Each drawer of a tool cabinet needs a catch that a falling lock bar can hold, and the widest drawer has two, so 28,000 are needed a year. From the underside and rear edge of the drawer's 0.8 mm steel floor, a guide's front face is 10.2 mm back, the bar's sheet lies from 12 to 14 mm back, and the cabinet's back panel is at 30.2 mm. The bar has a window 24 mm wide that is open from 7 mm below to 19 mm above the floor when unlocked, and 12 mm lower when locked; it weighs 1.7 kg with its linkage and is free to rise. The guide has the same window, fixed at the unlocked height. A locked drawer may be pulled with 250 N, and one that is pushed shut after locking must latch by itself.

Locked, the window's upper edge is 7 mm above the floor. I put a barb up to 13 mm, so 6 mm overlap, on a neck 4.5 mm high that passes below the edge. Behind its tip a 40 degree ramp falls back to 4.5 mm; when the drawer closes, it lifts the bar with about 48 N of push at a friction of 0.3: 26 N with friction on the ramp alone, and the rest because the push presses the bar against the cabinet's back, where it rubs too.

The pull acts about 11 mm above the middle of the foot's sheet. Just behind the drawer's floor the foot is 24 x 2 mm, or 16 mm³, so it sees 172 MPa in bending, 5 MPa in tension and 20 MPa because the barb sits 15 mm off its middle. S235 holds that, with little to spare.

The foot laps 30 mm of floor for spot welds. The barb stands on one square bend along a 14 mm tongue, which suits a progressive die at this volume. The catches are tumbled, then powder coated with the drawer.

The model, in CadQuery:

```python
"""Catch. Its foot laps the underside of the floor. The ramp lifts a locked bar, so that a drawer shut afterwards latches."""

import cadquery as cq

THICK = 2  # sheet thickness
CATCH_W, CATCH_FOOT, TONGUE_W, CATCH_L = 24, 30, 14, 28
NECK_H, BARB_Y, BARB_H = 4.5, 16, 13

x, peak = TONGUE_W / 2, BARB_Y + THICK
bend = x - 2 * THICK  # where the flat of the tongue turns up

tongue = (
    cq.Workplane("XZ", origin=(0, CATCH_L, 0))
    .moveTo(-x, -THICK)
    .lineTo(bend, -THICK)
    .tangentArcPoint((x, THICK), relative=False)
    .lineTo(x, BARB_H)
    .lineTo(x - THICK, BARB_H)
    .lineTo(x - THICK, THICK)
    .tangentArcPoint((bend, 0), relative=False)
    .lineTo(-x, 0)
    .close()
    .extrude(CATCH_L - THICK)
)

neck = (
    cq.Workplane("YZ")
    .polyline([(0, NECK_H), (BARB_Y, NECK_H), (BARB_Y, BARB_H), (0, BARB_H)])
    .close()
    .extrude(TONGUE_W)
)
ramp = (
    cq.Workplane("YZ")
    .polyline([(peak, BARB_H), (CATCH_L, NECK_H), (CATCH_L, BARB_H)])
    .close()
    .extrude(TONGUE_W)
)

foot = (
    cq.Workplane("XY")
    .box(CATCH_W, CATCH_FOOT + 3 * THICK, THICK, centered=False)
    .translate((bend - CATCH_W, -CATCH_FOOT, -THICK))
)

result = tongue.cut(neck).cut(ramp).union(foot)
```
